- Joins two 12 mm aluminium tubes at right angles in the landing gear of a 22 kg unmanned helicopter. One tube runs through; the other ends in the joint.
- From the through tube's axis, the other tube's end stops at 8 mm.
- Both tubes have 2.3 mm cross holes for 2.9 x 16 mm tapping screws: one on the crossing of the two axes, one 18 mm out along the ending tube. Both screws come from the same side, square to both tubes.
- Worst load, in a 2 g landing: 150 N along the ending tube towards the through tube, or 71 N along the through tube.
- Outdoors, on grass and gravel, 0 to 40 °C.
- A broken joint is changed in the field with a screwdriver.
- 480 a year.

At 480 a year a mould doesn't pay, and milling a hollow tee from a block wastes most of it. I print it from PA12 powder, which needs no supports in the crossing bores.

Both bores are 12.3 mm, so the tubes slide in by hand. The body is 18 mm across the through tube, which leaves a 2.85 mm wall. The branch bore stops 8 mm from the axis, so 1.85 mm of nylon lies between the tubes and takes the 150 N in compression.

Each screw passes a 3.2 mm hole in the near wall, bites in both walls of its tube and ends in a 2.3 mm pilot in the far wall. The pilots are blind, so no point sticks out. The 71 N bears on the near wall at 71 / (2.9 × 2.85) = 9 MPa. The run is 28 mm long and the branch reaches 28 mm from the axis, which gives the ending tube 20 mm of hold.

The model, in FreeCAD:

```python
"""Tee."""

import FreeCAD as App
import Part
from FreeCAD import Vector

X, Y, Z = Vector(1, 0, 0), Vector(0, 1, 0), Vector(0, 0, 1)
LEG_D = 12
TEE_D, TEE_RUN, TEE_BRANCH, TEE_SEAT, TEE_SCREW, TEE_PILOT = 18, 28, 28, 8, 18, 2.3


def plain(d, at, along, depth, through=True):
    """The cutter of a drilled hole. Blind ones end in the drill's point."""
    cutter = Part.makeCylinder(d / 2, depth + 0.05, at - along * 0.05, along)
    if through:
        return cutter
    return cutter.fuse(Part.makeCone(d / 2, 0, 0.18 * d, at + along * depth, along))


# the run lies along x, the branch along y, the screws come from +z
run = Part.makeBox(TEE_RUN, TEE_D, TEE_D, Vector(-TEE_RUN / 2, -TEE_D / 2, -TEE_D / 2))
run = run.makeFillet(7.5, [e for e in run.Edges if e.BoundBox.XLength > TEE_RUN - 0.01])
branch = Part.makeBox(TEE_D + 2, TEE_BRANCH, TEE_D, Vector(-(TEE_D + 2) / 2, 0, -TEE_D / 2))
branch = branch.makeFillet(7, [e for e in branch.Edges if e.BoundBox.YLength > TEE_BRANCH - 0.01])
tee = run.fuse(branch).removeSplitter()

holes = [
    plain(LEG_D + 0.3, X * (TEE_RUN / 2), X * -1, TEE_RUN),
    plain(LEG_D + 0.3, Y * TEE_BRANCH, Y * -1, TEE_BRANCH - TEE_SEAT),
]
for y in (0, TEE_SCREW):
    holes.append(plain(3.2, Vector(0, y, TEE_D / 2), Z * -1, TEE_D / 2))
    holes.append(plain(TEE_PILOT, Vector(0, y, 0), Z * -1, LEG_D / 2 + 1.2, False))
for hole in holes:
    tee = tee.cut(hole)

result = tee.removeSplitter()
Part.show(result)
```
